A serving robot's tray has a flat plastic top with a metal plate and a button's wiring beneath. Design the piece that closes it from below. Datum: the middle of the top's underside; y rearward, depth downward.

- The top is 410 x 306 with 36 mm corners; the outlines should match.
- The metal plate covers 360 x 266 and its edges reach 15 deep.
- Standoffs with M3 threads end 15 deep at (±100, ±100).
- Four 16 mm pillars pass down at (±162.5, -76) and (±162.5, 69).
- The button's lead leaves at (162.5, 34); its plug is 8 x 13 in section.
- The arms' upper faces lie 18 deep.
- It bears no food, only a hand's touch, but must keep spills out and wipe clean.

60 a year.

This is a shallow dish that carries nothing, so I form it from 2 mm ABS sheet. Its sides have 4 degrees of draft to leave the tool. The lower edge is rounded to 14 mm, which keeps the sheet from thinning there and leaves no corner for dirt.

The dish is 16.4 deep outside. Its floor rests on the standoffs at 15, so the outside ends at 17, one short of the arms. The rim then stops 0.6 below the top. That gap is deliberate: a trimmed edge varies, and if the rim touched first the floor would be pulled out of shape. Silicone fills it and keeps spills out.

The metal plate's edges end at 15 too, which leaves no gap to the floor, and an edge bent slightly long would hold the floor off its standoffs. So I ask the plate's designer to shorten them to 14. The pan is drawn to suit: its floor then clears them by 1 mm, more than such a bend varies.

The pillar holes are 17 mm, half a millimetre clear all round. The lead's hole is also 17, enough for the plug's 15.3 mm diagonal, so the pan comes off without cutting a wire. Four 3.4 mm holes take the M3 screws.

CAD program (build123d, mm):

```python
"""Tray pan. Drawn upside down, as it is formed."""

import math
from build123d import *

CLEAR = {3: 3.4, 4: 4.5, 5: 5.5, 6: 6.6, 8: 9}  # clearance holes, ISO 273
ARM_X = 162.5
TRAY_PILLAR_D = 16
TRAY_PILLAR_Y = (-360, -215)
TRAY = (410, 306)
TRAY_R = 36
TRAY_Y = -284
PAN_WALL = 2
PAN_R = 14
PAN_DRAFT = 4
TRAY_LEAD = (162.5, -250)
TRAY_LEAD_HOLE = 17
PAN_SCREW, PAN_STANDOFF, PAN_GAP = (100, 100), 15, 0.6  # the pan seats on its standoffs, and silicone closes the gap at its trimmed rim
BOTH = (1, -1)


def four(x, y):
    return [(i * x, j * y) for i in BOTH for j in BOTH]


def tray_pillars():
    return [(side * ARM_X, y - TRAY_Y) for side in BOTH for y in TRAY_PILLAR_Y]


def pan_body(size, corner, deep, edge, less=0, past=0):
    """A shallow formed box as a solid, from its rim at z = 0 upward."""
    grow = past * math.tan(math.radians(PAN_DRAFT)) - less
    with BuildPart() as pan:
        with BuildSketch(Plane.XY.offset(-past)):
            RectangleRounded(size[0] + 2 * grow, size[1] + 2 * grow, corner + grow)
        extrude(amount=deep - less + past, taper=PAN_DRAFT)
        fillet(pan.edges().group_by(Axis.Z)[-1], edge - less)
    return pan.part


TRAY_PAN_BOX = (TRAY, TRAY_R, PAN_STANDOFF + PAN_WALL - PAN_GAP, PAN_R)

with BuildPart() as pan:
    add(pan_body(*TRAY_PAN_BOX))
    add(pan_body(*TRAY_PAN_BOX, PAN_WALL, 2), mode=Mode.SUBTRACT)
    with Locations(*tray_pillars()):
        Hole(TRAY_PILLAR_D / 2 + 0.5)
    with Locations((-TRAY_LEAD[0], TRAY_LEAD[1] - TRAY_Y)):
        Hole(TRAY_LEAD_HOLE / 2)
    with Locations(*four(*PAN_SCREW)):
        Hole(CLEAR[3] / 2)

result = pan.part
```
